When the drive wheels hang over a dip, each arm has to land on something. A rubber buffer, 30 in diameter and 15 high, will catch it. Design what holds that buffer. The buffer has an M8 stud 8 mm long pointing down, and its foot must be level with the underside of a chassis flange.

Measured from the buffer's axis, the flange has two M6 threads 59 mm to the rear, 16 either side of the centre line, and ends 11 mm beyond them. The spring and half the axle press down with 270 N; count double for a sudden drop. Stay at least 40 mm above the floor, with the flange's underside at 58. It must come off from below for service. Eighty a year.

This is a short cantilever under a flange, so a flat plate is enough: 8 mm S235, laser-cut and tapped. Its upper face lies on the flange's underside, which puts the buffer's foot at the right level without a spacer.

The worst section is the screw line. There 540 N × 59 mm = 31.9 N m acts on 52 mm of width less two 6.6 mm holes: 31.9 N m / 414 mm³ = 77 MPa, a third of yield. The plate pries on the flange's edge 11 mm behind the screws, so each M6 sees 540 × 70/11 / 2 = 1.7 kN, which it bears easily.

Eight millimetres also gives the M8 stud its full length of thread and ends flush with it. The plate reaches 18 mm past the buffer's axis, 3 more than the rubber. Its underside is 50 mm above the floor, and the screws go in from there. While the vehicle is lifted, the arm rests on the buffer with the full 270 N, and its spring is still compressed. So jack the axle up until the buffer is free before you loosen the screws, and keep it there until the plate is back on.

The part in build123d (millimetres):

```python
"""Droop plate. Its origin lies on the buffer's axis, at the plate's lower face; x runs to the rear, z up to the flange."""

from functools import cache
from build123d import *

X, Y, Z = Vector(1, 0, 0), Vector(0, 1, 0), Vector(0, 0, 1)
SIDES = (1, -1)  # left, right
CLEAR = {3: 3.4, 4: 4.5, 5: 5.5, 6: 6.6, 8: 9, 10: 10.5}  # clearance holes for screws
BAY = (244, 580)  # the drive bay between the bulkheads
FLANGE_HOLE = 23
SEAT_L = 36
DROOP_T = 8
DROOP_SCREW_Y = 16
SPRING_X = BAY[0] + SEAT_L
CUT = Mode.SUBTRACT


def push(sketch, axis, span, mode=Mode.ADD):
    """Extrudes a sketch from one end of span to the other."""
    plane, way = {"x": (Plane.YZ, X), "y": (Plane.XZ, Y), "z": (Plane.XY, Z)}[axis]
    extrude(Pos(way * min(span)) * plane.location * sketch, max(span) - min(span), dir=way, mode=mode)


def outline(corners):
    """A polygon; a third number rounds that corner."""
    with BuildSketch() as shape:
        Polygon(*[c[:2] for c in corners], align=None)
        for u, v, r in [c for c in corners if len(c) > 2 and c[2]]:
            fillet(shape.vertices().sort_by_distance((u, v, 0))[0], r)
    return shape.sketch


def plate(axis, span, corners, mode=Mode.ADD):
    push(outline(corners), axis, span, mode)


def pad(axis, span, u, v, r=0, mode=Mode.ADD):
    plate(axis, span, [(u[0], v[0], r), (u[1], v[0], r), (u[1], v[1], r), (u[0], v[1], r)], mode)


def rounds(axis, span, d, places=((0, 0),), mode=Mode.ADD):
    with BuildSketch() as circles:
        with Locations(*places):
            Circle(d / 2)
    push(circles.sketch, axis, span, mode)


def holes(axis, span, d, places=((0, 0),)):
    rounds(axis, span, d, places, CUT)


def about(size, middle=0):
    return (middle - size / 2, middle + size / 2)


def both(places):
    """The places on the left, then their mirror images on the right."""
    return [(x, s * y) for s in SIDES for x, y in places]


BAY_SCREW_X = (BAY[0] - FLANGE_HOLE, BAY[1] + FLANGE_HOLE)


@cache
def make_droop_plate():
    reach = SPRING_X - BAY_SCREW_X[0]
    with BuildPart() as droop:
        pad("z", (0, DROOP_T), (-18, reach + 12), about(52), 8)
        holes("z", (0, DROOP_T), 8)
        holes("z", (0, DROOP_T), CLEAR[6], both([(reach, DROOP_SCREW_Y)]))
    return droop.part


result = make_droop_plate()
```
